A 5 mm square shaft needs round ends to run in ball bearings and to meet a motor coupling. This part forms such an end; the same piece must serve both ends of the shaft.

Datum: the bearing face that looks toward the shaft is z 0, positive away from the shaft.

- Shaft: reamed 2.98 mm hole, 11.5 deep, in its end, which stops at z −2, or at z −3 at the free end.
- Bearing 624: 4 mm bore, 5 wide; its inner ring is 6.9 mm across. It is already seated and must take no fitting force.
- At the driven end, a 4 mm coupling hub fills z 9 to 16. At the free end the shaft must be able to float.
- Torque: up to 0.42 N m at stall.
- Four per instrument, 1,200 a year.

Three diameters do three jobs. The spigot, 3.01 mm and 10 mm long, is knurled and pressed into the shaft's 2.98 mm hole. It is the weakest section: 0.42 N m gives 16 × 420 / (π × 3.01³) = 78 MPa in shear, which free-machining 303 stainless steel bears.

The collar is 5 mm across and 2 mm long. At the driven end it fills the gap between shaft and bearing and touches only the inner ring.

The journal is 3.985 mm, so it slides into the 4 mm bore by hand: no force passes through the balls, and the free end can float. Its 16 mm length reaches exactly to the end of the coupling's hub. At the free end the extra length only stands out, and one piece serves all four places.

The collar has the diameter of drawn 5 mm bar, so only the two ends are turned. Small chamfers lead both into their bores.

The model, in CadQuery:

```python
"""Shaft journal. Its knurled spigot is pressed into the square shaft, and it carries a bearing 624.
Here z = 0 is the shaft's end face; the bearing's face lies at z = 2, or at z = 3 at the free end."""

import cadquery as cq

DOWEL_TIGHT = 2.98
JOURNAL_D = 3.985
SHAFT_SQUARE = 5
JOURNAL_LENGTH, JOURNAL_COLLAR, JOURNAL_SPIGOT = 16, 2, 10

spigot, collar, r, top = (DOWEL_TIGHT + 0.03) / 2, SHAFT_SQUARE / 2, JOURNAL_D / 2, JOURNAL_COLLAR + JOURNAL_LENGTH

journal = (
    cq.Workplane("XZ")
    .polyline([
        (0, -JOURNAL_SPIGOT), (spigot - 0.3, -JOURNAL_SPIGOT), (spigot, 0.6 - JOURNAL_SPIGOT), (spigot, 0),
        (collar, 0), (collar, JOURNAL_COLLAR),
        (r, JOURNAL_COLLAR), (r, top - 0.3), (r - 0.3, top), (0, top),
    ])
    .close()
    .revolve(360, (0, 0, 0), (0, 1, 0))
)

result = journal
```
